The upper hook of a return spring, 2.8 mm wire in a loop 17 mm across, has to be joined to a lever in a hand-operated sheet metal shrinker and also stretched from there during assembly. The lever has an 8 mm hole, 12 mm deep from below, closed by a 3 mm web through which an M4 × 12 screw passes from the top; the hook's eye belongs 17 mm below the web. The screw must catch while the piece still hangs 5.6 mm off its seat, then draw it home; the spring pulls with up to 215 N in use, and the yearly need is 3,000.

The screw does the stretching, so the piece is a threaded pin that slides up the lever's hole. It is turned from 11SMnPb30 bar to 7.9 mm, 21 mm long, and zinc plated.

With the piece 5.6 mm off its seat, the screw reaches 12 − 3 − 5.6 = 3.4 mm into it, nearly five turns of M4. Seated, it reaches 9 mm, so the thread is 10.5 mm deep. The tapping drill's point ends at 13 mm, just short of the blade, which starts at 13.5 mm.

The blade therefore lies wholly outside the 12 mm hole, where the wide hook has room. It is 3 mm thick so that the hook can be rolled through it. Its eye is 3.5 mm across and countersunk to 5 mm on both sides for the curved wire. The upper rim is chamfered 0.3 mm.

The part in CadQuery (millimetres):

```python
"""Draw eye, drawn upside down: z = 0 is the end that seats under the lever's web, and z runs down to the blade."""

import cadquery as cq

DRILL_POINT = 0.3  # of the diameter, on a drill of 118 degrees
ANCHOR_D, ANCHOR_PLAY, BREAK = 8, 0.1, 0.3
DRAW_EYE = 17
BLADE_T, BLADE_LENGTH, EYE_END, EYE_D, EYE_SINK = 3, 7.5, 4, 3.5, 5
DRAW_DEPTH = 10.5
DRAW_DRILLED = 12
SCREW_D = 4
SCREW_DRILL = 3.3


def eye_pin(eye):
    """A pin that ends in a thin blade, whose eye is sunk on both sides to suit the spring's hook"""
    rod = (
        cq.Workplane("XY")
        .circle((ANCHOR_D - ANCHOR_PLAY) / 2)
        .extrude(eye + EYE_END)
        .faces("<Z")
        .edges()
        .chamfer(BREAK)
        .faces(">Z")
        .workplane()
        .rarray(1, ANCHOR_D + BLADE_T, 1, 2)
        .rect(ANCHOR_D, ANCHOR_D)
        .cutBlind(-BLADE_LENGTH)
    )
    for plane, y in (("ZX", BLADE_T / 2), ("XZ", -BLADE_T / 2)):
        rod = rod.copyWorkplane(cq.Workplane(plane, origin=(0, y, eye))).cskHole(
            EYE_D, EYE_SINK, 90, depth=BLADE_T
        )
    return rod


blank = eye_pin(DRAW_EYE)
screw_hole = (
    cq.Workplane("XZ")
    .polyline(
        [
            (0, 0),
            (SCREW_D / 2, 0),
            (SCREW_D / 2, DRAW_DEPTH),
            (SCREW_DRILL / 2, DRAW_DEPTH),
            (SCREW_DRILL / 2, DRAW_DRILLED),
            (0, DRAW_DRILLED + DRILL_POINT * SCREW_DRILL),
        ]
    )
    .close()
    .revolve(360, (0, 0, 0), (0, 1, 0))
)

result = blank.cut(screw_hole)
```
